One bar moves all twelve pistons of a pipette. Heights are from the barrels' tops, with the bar at its lowest; x runs along the row.
- Pistons: 4.4 mm stems at 9 mm pitch, ending at +0.3, each with an axial hole for a 2.2 mm countersunk screw.
- Barrels: 8.85 mm across.
- Drive: a rod on the centre with an M2.5 × 0.45 male end, 6 mm long, its shoulder at +10.6. It passes an 8.3 mm hole above.
- Guides: two ground 2.5 mm rods at x = 0, 5.25 mm each side of the row, free above -27.4. Room round them is 5.2 mm along x.
- End pistons may stray 0.1 mm from the middle ones.
- At its lowest it presses four rod heads, 4.2 mm across, at -6.4, x = ±36, 5.1 mm each side, with 80 N in all.
- Plates lie below -15.4. The housing leaves 14.1 mm across the row, 15.4 mm beside the guides, and 109 mm along it. Its roof comes down to +36.4 over the bar's ends.
- Travel 34.2 mm; 3,000 a year.

Any tilt or bending of this bar shows as a difference between channels, so stiffness and guidance come first. I mould it in PPS-GF40, a very stiff plastic, then ream the guide bores and tap the thread.

The bar is a channel whose sides hang down beside the barrels, so its depth costs no height. They are 16.8 mm deep at the centre, where the bending is greatest: 40 N × 36 mm / 170 mm³ = 8 N/mm². Toward the ends they taper, which also clears the rod heads by 0.4 mm.

Two sleeves, 29 mm long, run on the guide rods. With 0.03 mm of play, an end piston strays 0.03 / 29 × 49.5 = 0.05 mm.

The web is 1.6 mm thick, with twelve countersunk holes that hold the pistons without play. Four pads reach down to the rod heads. A 4.9 mm column with a gusset takes the drive rod and still passes the hole above.

CAD program (CadQuery, mm):

```python
"""Crossbar. A channel that straddles the barrels, with two long sleeves for the guide rods, pads for the ejector rods and a column for the central rod. The barrels' tops are at z = 52.4, with the bar at its lowest."""

import math
import cadquery as cq

DRAFT = 0.6
CLEAR_D = 2.5
FLAT_HEAD_D = 3.8
CHANNELS, PITCH = 12, 9
BARREL_TOP = 52.4
DRILL_POINT = math.tan(math.radians(31))
CHANNEL_X = [PITCH * (k - (CHANNELS - 1) / 2) for k in range(CHANNELS)]
NOOK_Y = 5.1  # springs and rods stand in the nooks between the barrels
PLATE_Z = 35
PLATE_T = 2
RODS = [(x * PITCH, y * NOOK_Y) for x in (-4, 4) for y in (-1, 1)]
ROD_TOP = 46
WEB_Z, WEB_T, CROSSBAR_W, CROSSBAR_T = BARREL_TOP + 0.3, 1.6, 105, 13.6
GUIDES = [(0, side * 5.25) for side in (-1, 1)]  # two ground rods keep the crossbar square
GUIDE_D = 2.5
GUIDE_PLAY = 0.03
SOCKET_TOP = 25
SLEEVE_D = 3.9
SLEEVE_Z = SOCKET_TOP + 0.3
COLUMN_TOP = 63
STUD_THREAD = (2.5, 0.45, 6)
KNOB_D = 5
TUBE_D = 7.6


def level(z):
    return cq.Workplane("XY", origin=(0, 0, z))


def turned(*profile):
    """The solid of revolution about z of a closed profile of (radius, z)."""
    return cq.Workplane("XZ").polyline(profile).close().revolve(360, (0, 0, 0), (0, 1, 0))


def pillar(x, y, d, z0, z1, draft=DRAFT):
    """A drafted round pillar along z, of diameter d at z0 and wider at z1."""
    length = abs(z1 - z0)
    cone = cq.Solid.makeCone(d / 2, d / 2 + length * math.tan(math.radians(draft)), length, cq.Vector(x, y, z0), cq.Vector(0, 0, z1 - z0))
    return cq.Workplane(obj=cone)


def tapped_hole(x, y, top, d, pitch, length):
    """Blind, for a threaded end of that length, with room under it for the tap and the drill's point."""
    core, foot, floor = (d - pitch) / 2, top - length - 0.6, top - length - 0.6 - 1.6 * pitch
    return turned((0, top), (d / 2, top), (d / 2, foot), (core, foot), (core, floor), (0, floor - core * DRILL_POINT)).translate((x, y, 0))


top, half, keel = WEB_Z + WEB_T, CROSSBAR_W / 2, PLATE_Z + PLATE_T + 0.5

outline = (
    cq.Workplane("XZ")
    .polyline([(-half, top), (-half, WEB_Z - 1), (-3, keel), (3, keel), (half, WEB_Z - 1), (half, top)])
    .close()
    .extrude(CROSSBAR_T, both=True)
)
web = level(WEB_Z).box(CROSSBAR_W, CROSSBAR_T - 0.2, WEB_T, centered=(True, True, False))
crossbar = (
    level(top)
    .pushPoints([(0, side * (CROSSBAR_T / 2 - 0.8)) for side in (-1, 1)])
    .rect(CROSSBAR_W, 1.6)
    .extrude(PLATE_Z - top, taper=DRAFT)
    .intersect(outline)
    .union(web)
)

for x, y in RODS:
    crossbar = crossbar.union(pillar(x, y, 2.9, ROD_TOP, WEB_Z))
for x, y in GUIDES:
    crossbar = crossbar.union(pillar(x, y, SLEEVE_D, SLEEVE_Z, top))
crossbar = crossbar.union(pillar(0, 0, KNOB_D - 0.1, COLUMN_TOP, top))

gusset = level(top).rect(1.6, TUBE_D).workplane(offset=6).rect(1.3, KNOB_D - 0.4).loft()
crossbar = crossbar.union(gusset)

crossbar = (
    crossbar.copyWorkplane(level(top))
    .pushPoints(GUIDES)
    .hole(GUIDE_D + GUIDE_PLAY, top - SLEEVE_Z)
    .copyWorkplane(level(top))
    .pushPoints([(x, 0) for x in CHANNEL_X])
    .cskHole(CLEAR_D, FLAT_HEAD_D, 90, depth=2.5)
    .cut(tapped_hole(0, 0, COLUMN_TOP, *STUD_THREAD))
)

result = crossbar
```
